On the vertical spindle of a wafer pre-aligner, a lock nut 18 mm across must clamp the inner ring of a 6000 ball bearing from below, but it can't reach the ring, and this part passes its force on. Measured down from the bearing's lower face, the spindle's ground seat of 10.005 mm and a thread relief take up the first 3.5 mm before the M10 x 0.75 thread begins; a fixed circlip 1.2 mm thick leaves a free circle of 17.8 mm inside its lugs, and the turning inner ring is 15 mm across. Besides the nut's tightening force it carries a steady 50 N from the bearing preload, turns at 60 rpm in a clean room, and is needed 400 times a year.

The nut can't reach the bearing, because its thread can't run up over the ground seat. A plain ring 4 mm long bridges the distance. The nut then starts 0.5 mm below the top of the thread, and its face stays 2.8 mm clear of the circlip.

The outside is 14 mm. That keeps the ring on the bearing's inner ring alone, 0.5 mm inside its edge, and 1.9 mm away from the lugs. If it touched the outer ring, it would brake the spindle.

The bore is 10.1 mm, so it slides over the seat by hand and the end faces, not the bore, decide how it lies. With edges broken by 0.2 mm, about 59 mm² of face remain, and the preload puts 50 / 59 = 0.85 MPa on them. The nut presses far harder. Tightened to 5 N m, with a friction of 0.12, its pitch and the friction in thread and face act like a lever of 1.5 mm, so it gives 5000 / 1.5 = 3300 N, or 3300 / 59 = 56 MPa. Annealed 303 bears about 190 MPa before it yields.

I turn it from 303 stainless bar and passivate it. It needs no coating, which could flake under the nut.

The model, in OpenSCAD:

```openscad
// Bearing spacer.

$fn = 96;

EDGE_BREAK = 0.2;
LOWER_BEARING = [10, 26, 8];
SPACER_D = 14;
SPACER_H = 4;
SPACER_PLAY = 0.1;

// Ring with all four circular edges chamfered by edge.
module make_ring(inside, outside, high, edge) {
    ri = inside / 2;
    ro = outside / 2;
    rotate_extrude()
        polygon([
            [ri + edge, 0],
            [ro - edge, 0],
            [ro, edge],
            [ro, high - edge],
            [ro - edge, high],
            [ri + edge, high],
            [ri, high - edge],
            [ri, edge]
        ]);
}

make_ring(LOWER_BEARING[0] + SPACER_PLAY, SPACER_D, SPACER_H, EDGE_BREAK);
```
